Each throwing wheel of a ball launcher hangs on the end of a small motor's shaft. This part joins the two. Distances are along the axis from the wheel's middle, positive toward the free end.

- Motor: face at −16.5; knurled steel shaft, Ø2.3, ending at −3.5.
- The heads of two motor screws reach to −11.9 and come within 5.5 mm of the axis.
- Wheel: 18 wide. Its bore is Ø6.04 as far as −2. There a flat begins, 2.43 from the axis, and bore and flat widen with the mould's draft to Ø6.27 and 2.55 at the outer end.
- An M3 × 8 screw with a 0.5 mm washer holds the wheel on and must clamp it.
- 6,500 rpm; torque 9 mN m, 40 at the peak.
- The wheel must run true, and be replaceable without disturbing the fit on the motor.
- 6,000 a year, two per machine.

Runout is what matters at 6,500 rpm, so the wheel's seat and the motor's bore are turned in one chucking. Free-cutting brass suits that, and it gives a little as it is pressed over the knurl.

The bore is Ø2.25 for the Ø2.3 shaft and grips it over 8 mm. The peak torque needs only about 4 MPa of pressure there, at a friction of 0.15.

A Ø10 collar from −11.5 to −9 gives the wheel a square face to sit against and clears the motor's screw heads. The Ø6 seat stops at 8.7, 0.3 mm short of the wheel's end, so the washer clamps the wheel and not the arbor.

A flat 2.4 mm from the axis drives the wheel; it starts at −2.5, just before the wheel's own. The M3 thread is 8.5 deep, and its drill stops before the motor shaft's end. The wheel comes off by one screw while the press fit stays.

The part in FreeCAD (millimetres):

```python
"""Wheel arbor."""

import math
import FreeCAD as App
import Part
from FreeCAD import Vector

END_CHAMFER = 0.4
WHEEL_WIDE = 18
MOTOR_SHAFT = 2.3
ARBOR_D, ARBOR_FLAT, ARBOR_COLLAR, ARBOR_ENDS = 6, 2.4, 10, (-11.5, 8.7)


def mill_flat(flat, z0, z1):
    return Part.makeBox(10, 20, z1 - z0, Vector(flat, -10, z0))


TAP_DRILL, TAP_RUN = {2.5: 2.05, 3: 2.5, 4: 3.3, 5: 4.2}, 2.5


def tapped(d, z, deep):
    """A blind thread on the axis, from z over deep, with the tap drill's hole beyond it."""
    way, core = math.copysign(1, deep), TAP_DRILL[d] / 2
    end = z + deep + way * TAP_RUN
    along = Vector(0, 0, way)
    thread = Part.makeCylinder(d / 2, abs(deep), Vector(0, 0, z), along)
    drill = Part.makeCylinder(core, TAP_RUN, Vector(0, 0, z + deep), along)
    tip = Part.makeCone(core, 0, core * math.tan(math.radians(31)), Vector(0, 0, end), along)
    return thread.multiFuse([drill, tip])


ARBOR_BORE, ARBOR_TAP, ARBOR_FLAT_FROM = MOTOR_SHAFT - 0.05, 8.5, -2.5

(low, high), r, seat = ARBOR_ENDS, ARBOR_D / 2, -WHEEL_WIDE / 2
collar = Part.makeCylinder(ARBOR_COLLAR / 2, seat - low, Vector(0, 0, low))
shaft = Part.makeCylinder(r, high - END_CHAMFER - seat, Vector(0, 0, seat))
end = Part.makeCone(r, r - END_CHAMFER, END_CHAMFER, Vector(0, 0, high - END_CHAMFER))
arbor = collar.multiFuse([shaft, end]).removeSplitter()
arbor = arbor.cut(mill_flat(ARBOR_FLAT, ARBOR_FLAT_FROM, high))
arbor = arbor.cut(tapped(3, high, -ARBOR_TAP))
arbor = arbor.cut(Part.makeCylinder(ARBOR_BORE / 2, high - low, Vector(0, 0, low)))

result = arbor.removeSplitter()
Part.show(result)
```
